Two pistons share one rod in a tandem air cylinder. This body separates their rooms, feeds air to the room below it and vents the room above.

- Above and below: tubes of 150 mm outside and 140 mm bore, clamped on by outside tie rods. Each seals on a 137 × 2 mm O-ring.
- Through the middle: a 34.96 mm rod, sealed by a 34 × 3.5 mm O-ring and steadied by a pressed bush, 41.06 mm across and 12 mm long.
- The lower piston, 139.4 mm across, stops against the underside. Air must still reach its face to start it.
- Two R 1/4 fittings: one at 0° for the room below, one at 90° for the room above.
- Working pressure 1.0 MPa, proof 1.6 MPa.
- The tubes' ends may be at most 35 mm apart.
- 120 a year.

The spigots, the bush seat and the O-ring grooves are round and share one axis, so the divider is turned from 6061-T6 bar, then drilled and tapped.

The body is 150 mm across and 25 mm high. A spigot on each side, 139.92 mm × 6 mm, centres a tube. Its groove has a 137 mm root, which squeezes the 2 mm O-ring 25%.

The ports sit 8.5 mm from their own tube seats. Being 90° apart, they overlap in height without meeting, which keeps the body short. From each, an 8 mm duct runs inward and a 6 mm hole leads to the end face, 55 mm from the axis.

A relief 126 mm across and 1 mm deep in each face lets air spread over the piston; on the underside, the rim outside it is the stop.

The rod hole is 35.4 mm, so the rod runs on the bush in its 41 mm seat and not on the aluminium. The rod O-ring's groove lies 1.5 mm beside that seat.

CAD program (build123d, mm):

```python
"""Lower divider."""

from build123d import *

EDGE = 0.5
BORE = 140
BARREL_D = 150
LOWER_H = 25
SPIGOT_D, SPIGOT_H, RELIEF_D, RELIEF_H = BORE - 0.08, 6, 126, 1  # air spreads in the relief
GASKET, GASKET_W, GASKET_AT = (137, 2), 2.65, 3.4
ROD = 35
ROD_HOLE = 35.4
BUSH_D = 41
BUSH_H = 12
ROD_RING_D = 41
ROD_RING_W = 4.7
LAND = 1.5
PORT = (13.16, 1.337, 11, 14)
PORT_Z = 8.5
DUCT_D, DUCT_R = 8, 55
AIRWAY = 6
BARREL_R = BARREL_D / 2


def shaft(d, z0, z1, low=EDGE, high=EDGE):
    """One diameter with a chamfer at each end; 0 leaves that end square."""
    return list(dict.fromkeys([(d - 2 * low, z0), (d, z0 + low), (d, z1 - high), (d - 2 * high, z1)]))


def bore(d, z0, z1, low=EDGE, high=EDGE):
    return [(2 * d - x, z) for x, z in shaft(d, z0, z1, low, high)]


def lower_spigot():
    return shaft(SPIGOT_D, -SPIGOT_H, 0, EDGE, 0)


def body_and_spigot(h):
    return shaft(BARREL_D, 0, h, 0, 0) + shaft(SPIGOT_D, h, h + SPIGOT_H, 0)


def lower_relief():
    return bore(RELIEF_D, -SPIGOT_H, RELIEF_H - SPIGOT_H, 0, 0)


def upper_relief(h):
    return bore(RELIEF_D, h + SPIGOT_H - RELIEF_H, h + SPIGOT_H, 0, 0)


def gasket_groove(z):
    return GASKET[0], z - GASKET_W / 2, GASKET_W


FLOOR = SPIGOT_H - RELIEF_H  # from a barrel seat to the relief's floor
LOWER_BUSH_Z = LOWER_H + FLOOR - BUSH_H
LOWER_OUT = lower_spigot() + body_and_spigot(LOWER_H)
LOWER_IN = lower_relief() + bore(ROD_HOLE, -FLOOR, LOWER_BUSH_Z, EDGE, 0) + bore(BUSH_D, LOWER_BUSH_Z, LOWER_H + FLOOR, 0) + upper_relief(LOWER_H)
LOWER_GROOVES = [(ROD_RING_D, LOWER_BUSH_Z - LAND - ROD_RING_W, ROD_RING_W)]


def revolved(points, mode=Mode.ADD):
    with BuildSketch(Plane.XZ) as section:
        with BuildLine():
            Polyline([(d / 2, z) for d, z in points], close=True)
        make_face()
    revolve(section.sketch, Axis.Z, mode=mode)


def turned(outline, mode=Mode.ADD):
    revolved([(0, outline[0][1]), *outline, (0, outline[-1][1])], mode)


def bored(outline):
    turned(outline, Mode.SUBTRACT)


def grooved(from_d, *grooves):
    for d, z, w in grooves:
        revolved([(from_d, z), (d, z), (d, z + w), (from_d, z + w)], Mode.SUBTRACT)


def radial(angle, z, r=BARREL_R):
    """A place on the side of the cylinder: its z points outward, its x down."""
    return Rot(0, 0, angle) * Pos(r, 0, z) * Rot(0, 90, 0)


def drilled(d, depth):
    Cylinder(d / 2, depth, align=(Align.CENTER, Align.CENTER, Align.MAX), mode=Mode.SUBTRACT)


def tapped(d, pitch, thread_depth, drill_depth):
    drilled(d, thread_depth)
    drilled(round(d - pitch, 1), drill_depth)


def port_to_face(angle, z, face_z, r=BARREL_R):
    with Locations(radial(angle, z, r)):
        tapped(*PORT)
        drilled(DUCT_D, r - DUCT_R + DUCT_D / 2)
    with Locations(Rot(0, 0, angle) * Pos(DUCT_R, 0, (z + face_z) / 2)):
        Cylinder(AIRWAY / 2, abs(face_z - z), mode=Mode.SUBTRACT)


with BuildPart() as divider:
    turned(LOWER_OUT)
    bored(LOWER_IN)
    grooved(BORE, gasket_groove(-GASKET_AT), gasket_groove(LOWER_H + GASKET_AT))
    grooved(ROD, *LOWER_GROOVES)
    port_to_face(0, PORT_Z, -SPIGOT_H)
    port_to_face(90, LOWER_H - PORT_Z, LOWER_H + SPIGOT_H)

result = divider.part
```
